- Keeps a drone's two hull halves closed round an arm socket.
- Datum: the end face of the hull's stub; outward is positive.
- Stub: 44 mm outside, split lengthwise into an upper and a lower half, straight for more than 20 mm.
- The socket stands out of the stub with an M42 thread, over which this part must pass.
- A turning collar covers it all, 47.6 mm inside, from -7.5 to +2.5 mm.
- The arm pushes the halves apart with up to 415 N.
- Wet outdoor use.
- Six to an aircraft, 3,000 a year.

Between stub and collar there is only 1.8 mm, too little for a clamp with a screw. A plain closed ring fits, and it is strongest in just this direction.

It is turned from aluminium 6061 tube in one chucking and anodised. The ring is 47 mm outside and 44.1 mm inside, which leaves a thin film of adhesive on the stub and 0.3 mm to the collar.

Over 7 mm of length its section is 10 mm². The 415 N divides between two such sections, so the stress is about 20 MPa.

A 1 mm lip at the front stops against the stub's end and sets the depth. Its 42.2 mm bore slides over the thread. The rear edge of the bore has a lead-in, because the ring has to gather two halves as it goes on.

The model, in FreeCAD:

```python
"""Stub band. Origin: on the stub's end."""

import FreeCAD as App
import Part
from FreeCAD import Vector

STUB_NECK = (236, 22)
THREAD_D = 42
BAND_D, BAND_BORE, BAND_L, BAND_LIP = 47, 2 * STUB_NECK[1] + 0.1, 7, 1  # binds both shells on the socket, under the collar


def half_section(points):
    """A face through (radius, z) points, to revolve about Z."""
    return Part.Face(Part.makePolygon([Vector(r, 0, z) for r, z in points + points[:1]]))


def band_inside():
    r, lip = BAND_BORE / 2, THREAD_D / 2 + 0.1
    return [(r + 0.5, -BAND_L), (r, 1 - BAND_L), (r, 0), (lip, 0), (lip, BAND_LIP)]


section = half_section(band_inside() + [(BAND_D / 2, BAND_LIP), (BAND_D / 2, -BAND_L)])

result = section.revolve(Vector(0, 0, 0), Vector(0, 0, 1), 360)
Part.show(result)
```
